Each pair of track wheels on our crawler turns on a common live axle. Please design it: fourteen per machine, 4,200 a year.

Measure everything from the axle's middle; both ends are alike. Two sealed ball bearings, 20 × 47 × 14, sit with their inner faces at 18.7. Outside each follows a cast wheel with a 20 mm bore, whose hub bears on the bearing's inner ring at 32.7 and ends at 75. A 3 mm washer and an M16 lock nut, 19.6 high, clamp the wheel there. The inner rings turn with the axle.

The chain loads each wheel at 36 from the middle, with up to 7 kN when the track's tension spring is fully compressed. At one place the hull's side stands only 105 away. Dealers must be able to pull a wheel off in the field after years in mud.

Each wheel's 7 kN acts 10.3 mm outside its bearing's centre, so the axle carries 72 N m from one bearing to the other. At 20 mm diameter that is 92 MPa, easy for C45 without heat treatment. It reverses with every turn, though, and a nearly sharp corner of 0.1 mm between collar and bearing seat would raise it more than fourfold, to about 400 MPa, while untreated C45 bears about 280 MPa for long. So each corner has a radius of 0.6 mm, which keeps the peak near 220 MPa; the bearings' chamfers, at least 1 mm, clear it.

A collar of 25 mm diameter and 37.4 mm length stands between the bearings. Each nut clamps wheel, inner ring and collar into one stack. For that, the shoulder before the thread lies at 74, 1 mm inside the hub's outer face, so the nut never seats on the axle.

The rings turn with the axle under a load that stays put, so they need a press fit: the seats are ground to 20.01. From 32.2 outward the diameter drops to 19.97. The bearings pass over that part freely, and wheels come off by hand as long as no rust fills the 0.03 mm of play. So that part gets a coat of anti-seize paste before the wheel goes on.

The M16 ends reach 100 from the middle, just past the nut and 5 mm clear of the hull. The piece is turned from both ends, and the bearing seats are ground in one holding to keep them in line.

CAD program (FreeCAD, mm):

```python
"""Wheel axle."""

import FreeCAD as App
import Part
from FreeCAD import Vector

WHEEL_X, WHEEL_W, HUB_SUNK = 23, 52, 9.7  # inner face from the track's middle; width; hub face below the inner face
AXLE_D = 20
BEARING_W = 14
JOURNAL_D, STUB_D = AXLE_D + 0.01, AXLE_D - 0.03  # k5 under the bearings, f7 under the wheels
CORNER_R = 0.6  # between collar and bearing seats, against cracks; the bearings' chamfers clear it
COLLAR_HALF = WHEEL_X + HUB_SUNK - BEARING_W
ORIGIN = Vector(0, 0, 0)
UP = Vector(0, 0, 1)


def turned(profile, at=ORIGIN, way=UP):
    """Revolves corners (radius, height) about the line through at."""
    points = [Vector(r, 0, z) for r, z in profile]
    face = Part.Face(Part.makePolygon(points + points[:1]))
    return face.revolve(at, way, 360)


JOURNAL_END, AXLE_SEAT, AXLE_END = COLLAR_HALF + BEARING_W - 0.5, WHEEL_X + WHEEL_W - 1, WHEEL_X + WHEEL_W + 25
AXLE_HALF = [(12.5, COLLAR_HALF), (JOURNAL_D / 2, COLLAR_HALF), (JOURNAL_D / 2, JOURNAL_END), (STUB_D / 2, JOURNAL_END), (STUB_D / 2, AXLE_SEAT - 1),
             (AXLE_D / 2 - 1, AXLE_SEAT), (8, AXLE_SEAT), (8, AXLE_END - 1.5), (6.5, AXLE_END), (0, AXLE_END)]
profile = AXLE_HALF + [(r, -z) for r, z in AXLE_HALF[::-1]]

piece = turned(profile)

# The corners where the bearing seats meet the collar
corners = [e for e in piece.Edges
           if isinstance(e.Curve, Part.Circle)
           and abs(e.Curve.Radius - JOURNAL_D / 2) < 1e-4
           and abs(abs(e.Curve.Center.z) - COLLAR_HALF) < 1e-4]

result = piece.makeFillet(CORNER_R, corners)
Part.show(result)
```
